A robot's forearm tube has to be joined to the elbow casting. Datum: the face of the casting's neck, z toward the tube.

The neck is 86 mm outside, but 84 mm over the last 8 mm before its face, where a rubber band 2 mm thick covers the screw heads and butts on the joined part. Its socket is 74 mm wide and 9 mm deep, with eight M3 countersunk screws, 10 mm long, entering radially 4 mm below the face. The tube is 74 mm outside with a 3 mm wall. Its end stands at z 16 and is bored to 69 mm for 31 mm.

The elbow can put 150 N m into this joint, in bending or twist, and the two ends must stay in line. Four wires pass through and are tied to the inner wall near the socket, so keep at least 40 mm open. Indoor use with splashes, 25 a year.

All its surfaces are round about one axis and must run true to each other, so it is turned from 6061-T6, and only the screw threads follow.

The lower end is a spigot of 73.9 mm, 8.5 mm long. At the socket's full depth of 9 mm, a spigot turned 0.2 mm too long would land on the socket's floor and hold the rim 0.2 mm off the neck. The gap of 0.5 mm allows for 0.2 mm of error in each part and leaves 0.1 mm, so that the rim always seats first. Its bore is 50 mm, which leaves 12 mm of wall: enough for 7 mm of M3 thread without breaking through, and the wires have their room. At 150 N m of twist each screw takes 150 / 0.037 / 8 = 507 N in shear. In bending the farthest screws take up to twice that, 1014 N, if the neck's face gives no help. On the 5.03 mm² of an M3 that is 202 MPa, and class 8.8 yields in shear at about 370 MPa.

A rim of 86 mm matches the neck, then tapers to the tube.

The tube is bonded, since 2.5 mm of wall is thin for threads. A plug 30 mm long enters it. Its first 4 mm are a close land, 0.02 mm off the tube on the radius, which centres the joint. The rest stands 0.12 mm off the tube, which leaves room for the adhesive. Over 24 mm of bond, bending gives 150,000 / (π × 34.4² × 24) = 1.7 MPa, which epoxy bears easily. Behind it the plug is hollowed to a 3 mm wall.

The part in FreeCAD (millimetres):

```python
"""Elbow collar."""

import FreeCAD as App
import Part
from FreeCAD import Vector

LEAD_IN = 0.5
SLIP = 0.02  # off the radius of a pilot
SPIGOT_PLAY = 0.05  # off the radius of what enters a neck
SPIGOT_GAP = 0.5  # off its length, so that the rim seats before the spigot's end
PITCH = {3: 0.5, 4: 0.7, 5: 0.8, 6: 1, 8: 1.25, 10: 1.5, 12: 1.75, 16: 2}
NECK_SCREWS = 8


class Neck:
    """A socket that takes a spigot, with a ring of radial screws under a seal band."""

    def __init__(self, outer, seat, depth, screw, screw_length):
        self.outer = outer
        self.seat = seat
        self.depth = depth
        self.screw = screw
        self.screw_length = screw_length
        self.band = depth - 1
        self.hole = seat - screw_length - 2


ELBOW_NECK = Neck(outer=43, seat=37, depth=9, screw=3, screw_length=10)
FORE_TUBE_D = 74
TUBE_WALL = 3
COLLAR_L = 16
COLLAR_PLUG = 30
TUBE_SKIM, COLLAR_LAND, LINK_BOND = 0.5, 4, 0.12


def radial(radius, z, count=NECK_SCREWS):
    """Places round a barrel, each facing outward."""
    outward = App.Placement(Vector(radius, 0, z), App.Rotation(Vector(0, 1, 0), 90))
    return [App.Placement(Vector(0, 0, 0), App.Rotation(Vector(0, 0, 1), (k + 0.5) * 360 / count)) * outward
            for k in range(count)]


def half_section(points):
    """The section of a round piece about Z, from (radius, z) points; a third number breaks that corner with a chamfer."""
    path = []
    for before, here, after in zip([points[-1], *points], points, [*points[1:], points[0]]):
        corner = Vector(here[0], 0, here[1])
        if len(here) > 2:
            for p in (before, after):
                way = Vector(p[0], 0, p[1]) - corner
                way.normalize()
                path.append(corner + way * here[2])
        else:
            path.append(corner)
    return Part.Face(Part.makePolygon([*path, path[0]]))


def tap(size, depth):
    """A blind thread, with its tap drill three pitches deeper."""
    core = (size - PITCH[size]) / 2
    down = Vector(0, 0, -1)
    thread = Part.makeCylinder(size / 2, depth, Vector(0, 0, 0), down)
    drill = Part.makeCylinder(core, 3 * PITCH[size], Vector(0, 0, -depth), down)
    return thread.fuse(drill)


def spigot(neck):
    """The outline of what enters a neck, below z = 0."""
    return [(neck.seat - SPIGOT_PLAY, SPIGOT_GAP - neck.depth, LEAD_IN), (neck.seat - SPIGOT_PLAY, 0)]


def tap_spigot(shape, neck):
    hole = tap(neck.screw, neck.screw_length - 3)
    return shape.cut([hole.transformed(place.toMatrix()) for place in radial(neck.seat, -neck.band / 2)])


def tube_seat(tube_d):
    return tube_d / 2 - TUBE_WALL + TUBE_SKIM


neck = ELBOW_NECK
tube_d = FORE_TUBE_D

tube, rim = tube_d / 2, max(neck.outer, tube_d / 2 + 2)
land, plug = (tube_seat(tube_d) - play for play in (SLIP, LINK_BOND))
hole, step, end = neck.hole, COLLAR_L + COLLAR_LAND, COLLAR_L + COLLAR_PLUG

section = half_section([*spigot(neck), (rim, 0, LEAD_IN), (rim, 6), (tube + 0.5, COLLAR_L), (land, COLLAR_L), (land, step), (plug, step + 1), (plug, end, 1),
                        (plug - 3, end), (plug - 3, 8), (hole, 4), (hole, SPIGOT_GAP - neck.depth, 1)])
ring = section.revolve(Vector(0, 0, 0), Vector(0, 0, 1), 360)
ring = ring.makeFillet(5, [e for e in ring.Edges if isinstance(e.Curve, Part.Circle) and 5 < e.CenterOfMass.z < 7])
ring = tap_spigot(ring, neck)

result = ring
Part.show(result)
```
